Design the rear half of a toy spider's head, which joins the face to the body; x runs forward from the middle of the hips and z up from the floor. The face meets it at x = 88 on an outline 81 mm wide from z = 12.5 to 79, with 2.6 mm screws from behind at y, z = (±21, 64.5) and (±14, 19.2) into 5.4 mm bosses that stand back to x = 87, while the body's nose, 54 mm wide below and 56 mm at its top at z = 53, reaches in to x = 76 and has two screw seats facing up at (70.4, ±12.5), z = 58.6. A push button 50 mm wide lies in the crown with its edge at z = 70.5 and travels 0.35 mm, styling wants a shadow line under each ear, the head is lowered on from above, and 150,000 are made a year.

The hood is an outside shell with a styled surface, so it is moulded in ABS and parted at the face's seam. The wall is 2.3 mm, because the crease under each ear cuts 0.8 mm into it and must leave about 1.5 mm.

An opening in the rear and underside, 56.6 mm wide at its front end, lets the head come down over the nose. Its edges lean 3° where the mould's halves shut on each other. Two cored shelves at z = 58.6 rest on the body's seats and take its screws from below. Their 2.08 mm pilot holes run across the mould's pull, so they are drilled after moulding.

Four hollow wells hold the heads of the face's screws, which go in from behind, out of sight from the front. The crown is notched to the button's plan with 0.3 mm all round. The notch's floor lies 0.8 mm under the button's edge, so 0.45 mm remains when it is pressed.

The model, in CadQuery:

```python
"""Hood."""

import math
import cadquery as cq

SIDES = (1, -1)  # left, right
WALL = 1.6
THIN = 1.2  # only sets THIN_COVE
DRAFT, SHUT_OFF = 0.7, 3  # of walls, and of edges where a mould's halves meet
COVE, THIN_COVE, SMALL_COVE = WALL / 2, THIN / 2, 0.5  # radii of inside corners
PILOT = 2.08
CLEAR = 2.9
BOSS = 5.4
WELL, WELL_BORE, WEB = 7.8, 5.4, 1.4  # a hollow post that takes a screw's head
SPIGOT, SPIGOT_PLAY = 1, 0.5  # how far a boss enters its well, and its play there
HEAD_MID = 41
HEAD_SEAM = 88
HOOD_REAR = 50
HOOD_WALL = 2.3
HOOD = [(HOOD_REAR, 33.5, 19, 76, 5.8, 3.3), (53, 35, 17.5, 76.5, 5.2, 3.3), (63, 37.5, 15, 77.5, 4.1, 3.3),
        (76, 39.5, 13.2, 78.4, 3.5, 3.3), (HEAD_SEAM, 40.5, 12.5, 79, 3.3, 3.3)]
SCOOP = [(48, 69), (66, 60), (81, 51), (85, 38), (84, 20)]  # the crease under each ear: x, z
SCOOP_DEEP = 1
BUTTON_Y, BUTTON_FRONT, BUTTON_Z, BUTTON_PUSH = 25, 78, 70.5, 0.35
FACE_SCREWS = [(s * y, z) for y, z in ((21, 64.5), (14, 19.2)) for s in SIDES]
HEAD_SCREWS, HEAD_SEAT = [(70.4, s * 12.5) for s in SIDES], 58.6
HOOD_OPEN_X, HOOD_OPEN_Y, HOOD_OPEN_Z = 77, 28.3, (25, 58)  # its front, its half width there, and its height in front and behind


def tan(angle):
    return math.tan(math.radians(angle))


def slab(y0, y1, z0, z1, x0, x1, draft=DRAFT):
    """A block with true flat faces that has its full size at x0 and shrinks by the draft on the way to x1."""
    wide, high, long = abs(y1 - y0), abs(z1 - z0), abs(x1 - x0)
    less = long * tan(draft)
    wedge = cq.Solid.makeWedge(wide, long, high, less, less, wide - less, high - less)
    base = cq.Plane(origin=(x0, (y0 + y1) / 2, (z0 + z1) / 2), xDir=(0, 1, 0), normal=(0, 0, x0 - x1))
    return wedge.moved(cq.Location(base) * cq.Location((-wide / 2, 0, -high / 2)))


def posts(points, d, x0, x1, draft=0):
    """Round posts or holes along X, d across at x0, shrinking by the draft on the way to x1."""
    high, way, solids = abs(x1 - x0), cq.Vector(0, 0, x1 - x0), []
    for y, z in points:
        base = cq.Vector(y, z, x0)
        if draft:
            solid = cq.Solid.makeCone(d / 2, d / 2 - high * tan(draft), high, base, way)
        else:
            solid = cq.Solid.makeCylinder(d / 2, high, base, way)
        solids.append(solid.moved(cq.Location(cq.Plane.named("YZ"))))
    return cq.Workplane("YZ").newObject(solids)


def inside_corners(solid, where):
    """The sharp edges at which two of the solid's faces meet in an inside corner."""
    corners = []
    for edge in solid.Edges():
        middle = edge.positionAt(0.5)
        if edge.Length() <= 0.02 or not where(middle):
            continue
        faces = edge.ancestors(solid, "Face").Faces()
        if len(faces) == 2:
            a, b = [face.normalAt(middle) for face in faces]
            if a.cross(b).Length > 0.5 and solid.isInside(middle + (a - b) * 0.01):
                corners.append(edge)
    return corners


def coved(part, radius, where):
    """The part with its inside corners rounded."""
    return part.newObject(inside_corners(part.val(), where)).fillet(radius)


def well_holes(points, seat, mouth):
    """What is hollow in a screw's well that opens at mouth, and whose web carries a boss at seat."""
    return (
        posts(points, WELL_BORE, seat - WEB, mouth - 1, draft=-DRAFT)
        .add(posts(points, CLEAR, seat - WEB - 0.5, seat + 0.5))
        .add(posts(points, BOSS + SPIGOT_PLAY, seat, seat + SPIGOT + 0.1))
    )


def section(x, half, z0, z1, above, below):
    """The outline across X at x, widest at HEAD_MID. Fullness 2 is an ellipse, 6 nearly square."""
    edges, steps = [], 12
    for high, power in ((z1 - HEAD_MID, above), (z0 - HEAD_MID, below)):
        turns = [k * math.pi / 400 for k in range(401)]
        rise = [math.sin(t) ** (2 / power) if 0 < k < 400 else 0 for k, t in enumerate(turns)]
        fine = [cq.Vector(x, half * math.copysign(abs(math.cos(t)) ** (2 / power), math.cos(t)), HEAD_MID + high * r) for t, r in zip(turns, rise)]
        run = [0]
        for a, b in zip(fine, fine[1:]):
            run.append(run[-1] + (b - a).Length)
        points, i = [fine[0]], 0
        for k in range(1, steps):
            s = run[-1] * k / steps
            while run[i + 1] <= s:
                i += 1
            points.append(fine[i] + (fine[i + 1] - fine[i]) * ((s - run[i]) / (run[i + 1] - run[i])))
        points.append(fine[-1])
        ways = [cq.Vector(0, 0, way * high).normalized() * (run[-1] / steps) for way in (1, -1)]
        edges.append(cq.Edge.makeSpline(points, tangents=ways, parameters=list(range(steps + 1)), scale=False))
    return cq.Wire.assembleEdges(edges)


def even(rows, count):
    """Rows at even steps, on curves that pass through the given ones and never overshoot them."""
    steps = [math.hypot(b[0] - a[0], max(abs(v - u) for u, v in zip(a[1:4], b[1:4]))) for a, b in zip(rows, rows[1:])]
    rates = [[(v - u) / h for u, v in zip(a, b)] for a, b, h in zip(rows, rows[1:], steps)]
    slopes = [rates[0], *([2 * p * q / (p + q) if p * q > 0 else 0 for p, q in zip(a, b)] for a, b in zip(rates, rates[1:])), rates[-1]]
    for i in range(count):
        s, k = i * sum(steps) / (count - 1), 0
        while k < len(steps) - 1 and s > steps[k]:
            s, k = s - steps[k], k + 1
        t, h = s / steps[k], steps[k]
        yield [(1 + 2 * t) * (1 - t) ** 2 * a + t * (1 - t) ** 2 * h * p + t * t * (3 - 2 * t) * b + t * t * (t - 1) * h * q
               for a, b, p, q in zip(rows[k], rows[k + 1], slopes[k], slopes[k + 1])]


def body(rows, count=20):
    """A smooth solid along X through rows (x, half width, bottom, top, fullness above, fullness below)."""
    return cq.Workplane(obj=cq.Solid.makeLoft([section(*row) for row in even(rows, count)]))


def inside(rows, wall, start, end):
    """The rows of the room within a wall; start and end move its first and last row along X."""
    near = [(rows[max(k - 1, 0)], rows[min(k + 1, len(rows) - 1)]) for k in range(len(rows))]
    room = [[row[0], *(row[i] + way * wall * math.hypot(1, (b[i] - a[i]) / (b[0] - a[0])) for i, way in ((1, -1), (2, 1), (3, -1))), *row[4:]]
            for row, (a, b) in zip(rows, near)]
    room[0][0] += start
    room[-1][0] += end
    return room


def crown_notch(grow=0.3, rear=HOOD_REAR - 3):
    """Room for the button, whose plan is two arcs from the ears to a round front."""
    z0, z1 = BUTTON_Z - BUTTON_PUSH - 0.45, 95
    ear = cq.Vector(rear, BUTTON_Y + grow + (HOOD_REAR - rear) * 0.2, z0)
    cheek = cq.Vector(BUTTON_FRONT - 5 + grow * 0.8, 13 + grow * 0.6, z0)
    tip = cq.Vector(BUTTON_FRONT + grow, 0, z0)
    flip = lambda p: cq.Vector(p.x, -p.y, p.z)
    front = cq.Edge.makeThreePointArc(flip(cheek), tip, cheek)
    foot = cq.Wire.assembleEdges([
        front,
        cq.Edge.makeTangentArc(cheek, front.tangentAt(1), ear),
        cq.Edge.makeLine(ear, flip(ear)),
        cq.Edge.makeTangentArc(flip(cheek), front.tangentAt(0) * -1, flip(ear)),
    ])
    head = foot.offset2D((z1 - z0) * tan(DRAFT), "intersection")[0].moved(cq.Location((0, 0, z1 - z0)))
    return cq.Solid.makeLoft([foot, head], True)


def hood_opening():
    """The way in for the chassis' nose, whose edges lean where the mould's halves meet, and the cut behind each jaw."""
    (low, high), rear, wall = HOOD_OPEN_Z, HOOD_REAR - 3, HOOD_REAR + WALL + 0.4
    jaws = (
        cq.Workplane("XZ")
        .moveTo(HOOD_REAR - 1, 38)
        .lineTo(rear, 38)
        .lineTo(rear, 1)
        .lineTo(74, 1)
        .lineTo(74, 14)
        .threePointArc((57, 23), (HOOD_REAR - 1, 38))
        .wire()
        .extrude(45, both=True)
    )
    return (
        cq.Workplane("XZ")
        .polyline([(rear, 0), (HOOD_OPEN_X, 0), (HOOD_OPEN_X, low), (wall, high), (rear, high + (wall - rear) * tan(SHUT_OFF))])
        .close()
        .extrude(45, both=True)
        .intersect(cq.Workplane(obj=slab(-HOOD_OPEN_Y, HOOD_OPEN_Y, 0, HEAD_SEAT, HOOD_OPEN_X, rear, draft=-SHUT_OFF)))
        .union(jaws)
    )


upper, lower = FACE_SCREWS[:2], FACE_SCREWS[2:]
scoop = (
    cq.Workplane("XZ")
    .spline(SCOOP[:3])
    .spline(SCOOP[2:])
    .lineTo(SCOOP[0][0], SCOOP[-1][1] - 2)
    .close()
    .extrude(45, both=True)
    .cut(body(inside(HOOD, SCOOP_DEEP * 0.8, -3, 1)))
)

# wells for the face's screws, their ribs out to the cheeks, and shelves that rest on the chassis
within = cq.Workplane(obj=slab(-45, 45, HEAD_SEAT - 5, BUTTON_Z + 5, HOOD_REAR + 1, HOOD_REAR + WALL, draft=0))
within = within.union(posts(upper, WELL, HEAD_SEAM, HOOD_REAR + 1, draft=-DRAFT))
for y, z in upper:
    within = within.union(slab(y, 2 * y, z - 0.5, z + 0.5, HEAD_SEAM - 2, HOOD_REAR + 1, draft=-DRAFT))
for (x, y), s in zip(HEAD_SCREWS, SIDES):
    within = within.union(slab(y - s * 2.6, y + s * 5.4, HEAD_SEAT, HEAD_SEAT + 7.2, x + 2.8, HOOD_REAR + 1, draft=-DRAFT))
for s in SIDES:
    within = coved(within, THIN_COVE, lambda p: p.x < HEAD_SCREWS[0][0] and s * p.y > 0)

hood = (
    body(HOOD)
    .cut(scoop)
    .cut(body(inside(HOOD, HOOD_WALL, WALL, 1)).cut(within))
    .union(posts(lower, WELL, HEAD_SEAM, HOOD_OPEN_X, draft=-DRAFT))
)
for (x, y), s in zip(HEAD_SCREWS, SIDES):  # the shelves are cored from behind
    core = slab(y - s * 1.2, y + s * 3.6, HEAD_SEAT + WALL, HEAD_SEAT + 5.7, x - 2.6, HOOD_REAR - 1, draft=-DRAFT)
    hood = hood.cut(cq.Workplane(obj=core).edges("not <X").fillet(COVE))
pilots = (
    cq.Workplane("XY", origin=(0, 0, HEAD_SEAT - 1))
    .pushPoints(HEAD_SCREWS)
    .circle(PILOT / 2)
    .extrude(BUTTON_Z - HEAD_SEAT + 1)
)
hood = (
    hood.cut(hood_opening())
    .cut(well_holes(upper, HEAD_SEAM - SPIGOT, HOOD_REAR))
    .cut(well_holes(lower, HEAD_SEAM - SPIGOT, HOOD_OPEN_X + 0.9))
    .cut(pilots)
    .cut(crown_notch())
)
rib_root = lambda p: p.x < HEAD_SEAM - 3 and abs(p.y) > upper[0][0] + WELL - 1 and abs(p.z - upper[0][1]) < 2
for y, z in upper:
    for way in (1, -1):  # above and below each rib
        hood = coved(hood, SMALL_COVE, lambda p: rib_root(p) and p.y * y > 0 and (p.z - z) * way > 0)

result = hood
```
